Sheet covers hide the rails along the front and rear of the microscope's table. Each cover, with the guard above it, hangs on four supports, which makes 80 a year.

A support stands against the outer face of a steel bed. The bed is 14 mm high, and its underside is our datum, z = 0. The cover's front sheet hangs 6 mm outside that face, starting at z = 3, and its top sheet closes over at z = 110. The cover and guard have 4.5 mm holes at z = 18 and z = 97, on the support's centre line. Nothing may stand out between the support and the cover.

The guard reaches up to z = 178. Somebody will lean a hand on its top edge, so reckon with 100 N there, on one support.

The cover hangs 6 mm off the bed, so a flat 6 mm plate fills the gap and needs no bend. It is laser-cut from S235, 60 mm wide and 108 mm high, and ends 2 mm under the cover's top.

A hand at the guard's edge has an arm of 178 − 14 = 164 mm to the top of the bed. On a 60 x 6 mm section, 16.4 N m gives 46 MPa. Half the thickness would see four times that and would leave only 3 mm of thread.

Two screws, 40 mm apart at half the bed's height, hold the plate. Their holes are countersunk, because the cover's sheet lies right over the heads. The cover and guard screw into two M4 threads, tapped through the full 6 mm.

Corners have a 2 mm radius, and the plate is painted.

The model, in CadQuery:

```python
"""Cover post."""

import cadquery as cq

CLEARANCE = {3: 3.4, 4: 4.5, 5: 5.5, 6: 6.6, 8: 9, 10: 11}
TABLE_TOP = 785
BED_T = 14
POST_W = 60
POST_T = 6
POST_H = 108
POST_SCREWS = 40
COVER_SCREWS_Z = (803, 882)


def span(size, middle=0):
    return middle - size / 2, middle + size / 2


feet = [(x, BED_T / 2) for x in span(POST_SCREWS)]

result = (
    cq.Workplane("XZ")
    .center(0, POST_H / 2)
    .rect(POST_W, POST_H)
    .extrude(POST_T)
    .edges("|Y")
    .fillet(2)
    .faces("<Y")
    .workplane(origin=(0, 0, 0))
    .pushPoints(feet)
    .cskHole(CLEARANCE[4], 9, 90)
    .faces("<Y")
    .workplane(origin=(0, 0, 0))
    .pushPoints([(0, z - TABLE_TOP) for z in COVER_SCREWS_Z])
    .hole(4)
)
```
